At a robot's elbow a bell crank swings on this fixed axle, which stands in a 126 mm round recess of an aluminium arm. Measured outward from the recess floor, the crank's two bearings (25 x 47 x 12) begin at 22 and 65, with a 31 mm spacer between their inner rings. The floor has a 30 mm centring bore, 6 deep, and six holes for M10 cap screws at (±33, 0) and (±31, ±21); these screws also clamp the elbow's reducer behind the wall. A grease plug with a 14 mm head sits at (0, -38) and must stay reachable. If the linkage is driven on to its stop, the axle takes about 5 kN across it at 20 mm from the floor and up to 3 kN at 39 mm. The yearly need is 400.

The six reducer screws are already there, so the axle gets a 5 mm flange under their heads and needs no fastening of its own. A 30 mm spigot centres it. The flange is 94 across, and two flats 60 apart leave 1 mm to the grease plug's head.

It is turned from tempered 42CrMo4. Behind the bearings the stem is 31 mm thick, which also gives the inner ring its shoulder. At the flange's face the stop load bends it by at most 5 kN x 15 mm + 3 kN x 34 mm = 177 N m, or 61 MPa. The 25 mm journal ends 0.3 mm short of the outer bearing's face, so a washer under an M10 end screw clamps rings and spacer instead of bottoming on the steel.

CAD program (FreeCAD, mm):

```python
"""Stub axle."""

import FreeCAD as App
import Part
from FreeCAD import Vector

LEAD_IN = 0.5  # chamfer of seats, spigots and shaft ends
PITCH = {3: 0.5, 4: 0.7, 5: 0.8, 6: 1, 8: 1.25, 10: 1.5, 12: 1.75, 14: 2}
CLEAR = {3: 3.4, 4: 4.5, 5: 5.5, 6: 6.6, 8: 9, 10: 11, 14: 15}


def two_rows(middle, x, y):
    return [(s * u, v) for s in (1, -1) for u, v in ((x, -y), (middle, 0), (x, y))]


RV20_BOLTS = two_rows(33, 31, 21)
J3_FLOOR = -85
ARM_STUB_PILOT = 30
HUB_FACE = -166
CRANK_BEARING = (25, 47, 12)
CRANK_SPACER = 31
CRANK_SEAT_DEPTH = 4 + 2 * CRANK_BEARING[2] + CRANK_SPACER
SLIP = 0.03  # off a spigot's diameter


def stepped(steps, bore=0, start=0):
    """The (radius, height) outline of a shaft from (diameter, end) steps, with a lead-in on each outer corner."""
    points, z = [(bore / 2, start)], start
    for k, (d, end) in enumerate(steps):
        r = d / 2
        rises, falls = k == 0 or steps[k - 1][0] < d, k == len(steps) - 1 or steps[k + 1][0] < d
        points += [(r - LEAD_IN, z), (r, z + LEAD_IN)] if rises else [(r, z)]
        points += [(r, end - LEAD_IN), (r - LEAD_IN, end)] if falls else [(r, end)]
        z = end
    return list(dict.fromkeys(points + [(bore / 2, z)]))


def spin(points):
    """Revolves (radius, height) points about the z axis."""
    corners = [Vector(r, 0, z) for r, z in points]
    section = Part.Face(Part.makePolygon(corners + corners[:1]))
    return section.revolve(Vector(0, 0, 0), Vector(0, 0, 1), 360)


NIP = 0.3  # a journal is this much shorter than its bearings, so that the end washer clamps them


def end_thread(steps, m, depth):
    end = steps[-1][1]
    drilled = depth + 3 * PITCH[m]
    thread = Part.makeCylinder(m / 2, depth + 1, Vector(0, 0, end - depth))
    core = Part.makeCylinder((m - PITCH[m]) / 2, drilled + 1, Vector(0, 0, end - drilled))
    return thread.fuse(core)


STUB_FLANGE, STUB_FLATS = 5, 60
STUB_SHOULDER = J3_FLOOR - HUB_FACE - CRANK_SEAT_DEPTH
STUB_STEPS = [
    (ARM_STUB_PILOT - SLIP, 0),
    (94, STUB_FLANGE),
    (31, STUB_SHOULDER),
    (CRANK_BEARING[0], STUB_SHOULDER + 2 * CRANK_BEARING[2] + CRANK_SPACER - NIP),
]
STUB_HOLES = [Part.makeCylinder(CLEAR[10] / 2, STUB_FLANGE + 2, Vector(x, y, -1)) for x, y in RV20_BOLTS]

stub = spin(stepped(STUB_STEPS, 0, -5))
stub = stub.cut(end_thread(STUB_STEPS, 10, 20))
for hole in STUB_HOLES:
    stub = stub.cut(hole)
stub = stub.common(Part.makeBox(100, STUB_FLATS, 200, Vector(-50, -STUB_FLATS / 2, -100)))

result = stub.removeSplitter()
Part.show(result)
```
